Twelve cables enter a machine's control cabinet through a window 216 mm wide and 106 mm high in its 1.5 mm sheet end wall, and this piece closes the window and holds them: four motor power cables of 11.6 mm, four encoder cables of 8 mm, a 16 mm mains lead, an 8 mm pendant lead and two 5 mm leads. The cables must be sealed against studio dust, and the fitter must be able to fit the glands and their locknuts at the bench. The next window's centre is 300 mm away in the same wall, and 12 are made a year.

A loose plate screwed over the window lets the fitter tighten every locknut on the bench. I cut it by laser from 2 mm galvanised sheet, which needs no paint.

It measures 256 × 146 mm, so it overlaps the window by 20 mm all round. Ten 4.5 mm holes in that border, no more than 78 mm apart, take tapping screws into the end wall.

The cable sizes give M20 glands for the motor power cables, M25 for the mains and M16 for the rest. That makes four holes of 20.3 mm, one of 25.3 mm and seven of 16.3 mm. Each motor's power and encoder glands stand one above the other, 36 mm apart, and the motors follow at the same pitch. An M20 locknut is about 30 mm over its corners, so 6 mm is left between neighbours. The mains gland sits low in one corner, where its nut still clears the window's edge.

CAD program (CadQuery, mm):

```python
"""Front gland plate."""

import cadquery as cq

CLEAR = {3: 3.4, 4: 4.5, 5: 5.5, 6: 6.6, 8: 9, 10: 11, 12: 13.5, 16: 17.5}  # ISO 273 medium holes
GLAND_PLATE, GLAND_PLATE_T, GLAND_PLATE_Y, GLAND_PLATE_Z = (256, 146), 2, (150, 450), 115  # two, screwed over the windows in the right end
GLAND_PLATE_SCREWS = [(78 * i, 62 * j) for i in (-1.5, -0.5, 0.5, 1.5) for j in (-1, 0, 1) if j or abs(i) > 1]
WINDOW = (216, 106)
WINDOW_R = 3
PAIR_Y = [108, 144, 180, 216, 380, 416]  # glands of the six motors
POWER_GLAND_Z, FEEDBACK_GLAND_Z = 84, 120
MAINS_GLAND, LEAD_GLANDS = (66, 84), {"pendant": (66, 124), "stop": (96, 152), "host": (240, 150)}
GLANDS = {16: [*[(y, FEEDBACK_GLAND_Z) for y in PAIR_Y], *LEAD_GLANDS.values()], 20: [(y, POWER_GLAND_Z) for y in PAIR_Y], 25: [MAINS_GLAND]}
GLAND_PLAY = 0.3


def glands_on(middle, d):
    """Where the glands of one size stand on the plate whose middle is given."""
    return [(y - middle, z - GLAND_PLATE_Z) for y, z in GLANDS[d] if abs(y - middle) < WINDOW[0] / 2]


middle = GLAND_PLATE_Y[0]

plate = (
    cq.Workplane("XY")
    .rect(*GLAND_PLATE)
    .extrude(GLAND_PLATE_T)
    .edges("|Z")
    .fillet(WINDOW_R)
    .faces(">Z")
    .workplane(origin=(0, 0, 0))
    .pushPoints(GLAND_PLATE_SCREWS)
    .hole(CLEAR[4])
)
for d in GLANDS:
    plate = plate.pushPoints(glands_on(middle, d)).hole(d + GLAND_PLAY)

result = plate
```
